The spring housing of a gas regulator screws onto the valve body, clamps a metal diaphragm through a loose ring and carries the adjusting stem. From the ring's top face, the body's M26 x 0.75 male thread lies between -10.7 and -2.5 mm; the ring is 24.8 mm across and 21 in bore, and a 22 mm disc inside has its top at 2.3 and may rise 0.1. Above it stand a 15 mm spring of up to 150 N and its 16 mm button; the brass M8 x 1 stem has an 11 mm collar that must stop at 26.8 when unscrewed, and the knob, with a 21 mm bore that reaches 7.5 mm down over the housing, must stop at 50.8 when screwed in. Gas at up to 10 bar acts on 23 mm of diaphragm, whose upper side must stay at room pressure; a neighbour 27.5 mm across stands 30 mm away, the lane is 34 mm wide, and 1,000 a year are needed at 5 to 50 °C.

Three stops and two threads have to share one axis, so the housing is turned from bar. It stays dry, which allows 304 in place of 316L.

The outside is 28.5. That leaves 1.25 of wall over the M26 thread and 2 mm to the neighbour. Gas pulls on this wall with 415 mm² x 1 MPa = 415 N, or 415 / 107 mm² = 4 MPa, to which the clamping load adds.

Inside, a shoulder presses on the ring. The 22.3 bore takes the disc and ends in a ledge 2.4 above the ring, which allows its 0.1 rise. The 18 bore clears the button by 1 mm a side, and its roof stops the stem's collar. The M8 thread is 12 long; above it the bore opens to 8.5.

The upper part is a hexagon, 17 across flats. Its corners are turned to 19.5, so the knob's bore passes with 0.75 a side, and 13 mm stay free for a spanner with the knob right down. A 2 mm side hole keeps the diaphragm's dry side at room pressure.

CAD program (OpenSCAD, mm):

```openscad
// Regulator bonnet. z = 0 is the underside of the valve body's flange; the ring's top face, the brief's datum, lies at z = 41.2.

$fn = 96;

FINE = 1;
EDGE = 0.3;
DRILL_ANGLE = 140;
LEAK_D = 2;
CAN_D = 28.5;
CAN_THREAD = 26;
CAN_PITCH = 0.75;
CAN_EDGE = 0.5;
SKIRT_Z = 29.7;
SHOULDER_Z = 71.5;
REG_AF = 17;
REG_HEX_D = 19.5;
REG_TOP = 92;
REG_H = 39;
// the poppet's lift, its gap under the diaphragm, and how far the diaphragm may rise
LIFT = 0.25;
TIP_GAP = 0.05;
RISE = 0.1;
FOIL_T = 0.2;
REG_RING_H = 2;
DISC_D = 22;
DISC_T = 2;
DISC_EDGE = 0.15;
CASE_D = 18;
CASE_TOP = 68;
SCREW_D = 8;
SCREW_NUT_TOP = 80;
TURNS_OUT = 2;
STOP_H = 2;
PAD_T = 2.5;
REG_RING_TOP = REG_H + FOIL_T + REG_RING_H;
STOP_Z = CASE_TOP - TURNS_OUT * FINE - STOP_H;
DIP = TIP_GAP + LIFT;
DISC_Z = REG_RING_TOP + DIP;
PAD_Z = STOP_Z - PAD_T;
eps = 0.01;

// Height of a drill's point.
function point(d) = d / 2 / tan(DRILL_ANGLE / 2);

// A drilled hole that goes up from the origin.
module drill(d, depth) {
    rotate_extrude()
        polygon([[0, -eps], [d / 2, -eps], [d / 2, depth], [0, depth + point(d)]]);
}

module skirt() {
    r = CAN_D / 2;
    rotate_extrude()
        polygon([
            [0, SKIRT_Z],
            [r - CAN_EDGE, SKIRT_Z],
            [r, SKIRT_Z + CAN_EDGE],
            [r, SHOULDER_Z - CAN_EDGE],
            [r - CAN_EDGE, SHOULDER_Z],
            [0, SHOULDER_Z]
        ]);
}

module hexagon() {
    r = REG_HEX_D / 2;
    low = SHOULDER_Z - 1; // rooted in the skirt
    intersection() {
        rotate_extrude()
            polygon([
                [0, low],
                [r, low],
                [r, REG_TOP - EDGE],
                [r - EDGE, REG_TOP],
                [0, REG_TOP]
            ]);
        translate([0, 0, low - 1])
            cylinder(d = REG_AF / cos(30), h = REG_TOP - low + 2, $fn = 6);
    }
}

module bore() {
    thread_r = CAN_THREAD / 2;
    core_r = (CAN_THREAD - CAN_PITCH) / 2;
    disc_r = (DISC_D + 0.3) / 2;
    disc_top = DISC_Z + DISC_T + RISE;
    case_r = CASE_D / 2;
    screw_r = SCREW_D / 2;
    clear_r = (SCREW_D + 0.5) / 2;
    rotate_extrude()
        polygon([
            [0, SKIRT_Z - eps],
            [thread_r, SKIRT_Z - eps],
            [thread_r, REG_H + 0.8],
            [core_r, REG_H + 0.8],
            [core_r, REG_RING_TOP],
            [disc_r + DISC_EDGE, REG_RING_TOP],
            [disc_r, REG_RING_TOP + DISC_EDGE],
            [disc_r, disc_top],
            [case_r + EDGE, disc_top],
            [case_r, disc_top + EDGE],
            [case_r, CASE_TOP],
            [screw_r, CASE_TOP],
            [screw_r, SCREW_NUT_TOP],
            [clear_r, SCREW_NUT_TOP],
            [clear_r, REG_TOP + eps],
            [0, REG_TOP + eps]
        ]);
}

module case_vent() {
    translate([0, CAN_D / 2, PAD_Z])
        rotate([90, 0, 0])
            drill(LEAK_D, (CAN_D - CASE_D) / 2 + 0.5);
}

difference() {
    union() {
        skirt();
        hexagon();
    }
    bore();
    case_vent();
}
```
